Please design the rubbing part of a belt tensioner's damper. It is carried by a C-shaped aluminium shoe and rubs on an aluminium bore as the arm swings through 42°.

Datum: pivot axis, z forward, angles anticlockwise from where the spring's end pushes on the shoe.

The shoe covers -155° to 0° and a little beyond, from z = -0.5 to 13.5. Its outer radius is 25.7 mm at z = -0.5 and narrows by 2° forward. Four dovetails run along z at -22, -61, -100 and -139°, each 1 mm deep. At the bottom they are 5 mm wide at z = -0.5 and, as their walls lean by 2° too, 6.6 mm at z = 13.

The bore's radius is 27.6 mm at z = -0.5 and widens by 2° up to z = 9, where its mouth opens out. The arm's lid is at z = 13.5. Neighbouring walls on the arm start at 12° and -165°.

The shoe presses outward hardest at -90°, with about 1,500 N in all. Friction should be near 0.2, and the part should help to keep grit out. 200,000 a year; up to 120 °C.

The pad has to stay on the shoe under reversing friction, so I mould it in place. PA6 fills the four dovetails and needs no glue. It is also softer than the aluminium bore, so the pad should be the part that wears.

It runs from -154 to 10° and up to z = 13, which covers the gap above the bore's mouth and stops 0.5 mm short of the lid. Behind the point of highest pressure it is 1.9 mm thick at the back edge and nearly 3 mm at the front.

The rubbing face has a radius 0.25 mm smaller than the bore's and is shifted 0.25 mm toward -90°. It therefore touches first where the shoe pushes hardest and beds in from there. Its ends start clear of the bore and can't wedge.

Once bedded in, the pad rubs on up to 750 mm², so 1,500 N gives a mean of about 2 MPa. Dry PA6 can rub at well over 0.2, so friction and wear need a hot endurance test.

The part in FreeCAD (millimetres):

```python
"""Friction pad."""

from math import cos, hypot, radians, sin, tan
import FreeCAD as App
import Part
from FreeCAD import Vector

RIM_Z = 10.5
BORE_R = 28
BORE_DRAFT = 2
SHOE_OUT = 25.7
SHOE_Z = -0.5
PAD_TOP, PAD_SPAN, PAD_CROWN = 13, (-154, 10), 0.25
DOVETAILS, DOVETAIL_W, DOVETAIL_H = (-22, -61, -100, -139), 5, 1

PAD_H = PAD_TOP - SHOE_Z


def lean(height):
    return height * tan(radians(BORE_DRAFT))


def bore_r(z):
    return BORE_R + lean(z - RIM_Z)


def turned(r0, r1, y=0):
    """The cone from radius r0 at the pad's bottom to r1 at its top, about an axis through (0, y)."""
    profile = Part.makePolygon([
        Vector(0, y, SHOE_Z),
        Vector(0, y + r0, SHOE_Z),
        Vector(0, y + r1, PAD_TOP),
        Vector(0, y, PAD_TOP),
        Vector(0, y, SHOE_Z),
    ])
    return Part.Face(profile).revolve(Vector(0, y, 0), Vector(0, 0, 1), 360)


def pad_face():
    """A little smaller than the bore, which it touches at -90°, where the shoe pushes hardest: it beds in from there, and its ends can't wedge."""
    return turned(bore_r(SHOE_Z) - PAD_CROWN, bore_r(PAD_TOP) - PAD_CROWN, -PAD_CROWN)


def span():
    """The wedge between the pad's ends, which narrows upwards."""
    start, end = PAD_SPAN
    middle = (start + end) / 2
    reach = 2 * BORE_R
    corners = [Vector(reach * cos(radians(a)), reach * sin(radians(a)), SHOE_Z) for a in (start, middle, end)]
    tip = Vector(0, 0, SHOE_Z)
    # Leaning along the middle of the wedge drafts both of its ends
    shift = lean(PAD_H) / sin(radians((end - start) / 2))
    return Part.Face(Part.makePolygon([tip] + corners + [tip])).extrude(
        Vector(shift * cos(radians(middle)), shift * sin(radians(middle)), PAD_H)
    )


def dovetail():
    """A rib on +x, which widens upwards."""
    w, x = DOVETAIL_W / 2, SHOE_OUT - DOVETAIL_H
    slope = 1.1 / 2

    def section(z):
        grow = lean(z - SHOE_Z)
        side = grow * hypot(1, slope)
        x0, w0 = x - grow, w + slope * grow + side
        x1, w1 = x + 2 + grow, w - 1.1 - slope * grow + side
        return [Vector(x0, -w0, z), Vector(x1, -w1, z), Vector(x1, w1, z), Vector(x0, w0, z)]

    bottom, top = section(SHOE_Z), section(PAD_TOP)
    outlines = [bottom, top]
    for i in range(4):
        outlines.append([bottom[i - 1], bottom[i], top[i], top[i - 1]])
    faces = [Part.Face(Part.makePolygon(points + points[:1])) for points in outlines]
    return Part.makeSolid(Part.makeShell(faces))


pad = (
    pad_face()
    .cut(turned(SHOE_OUT, SHOE_OUT - lean(PAD_H)))
    .common(span())
)
for angle in DOVETAILS:
    pad = pad.fuse(dovetail().rotated(Vector(0, 0, 0), Vector(0, 0, 1), angle))

result = pad.removeSplitter()
Part.show(result)
```
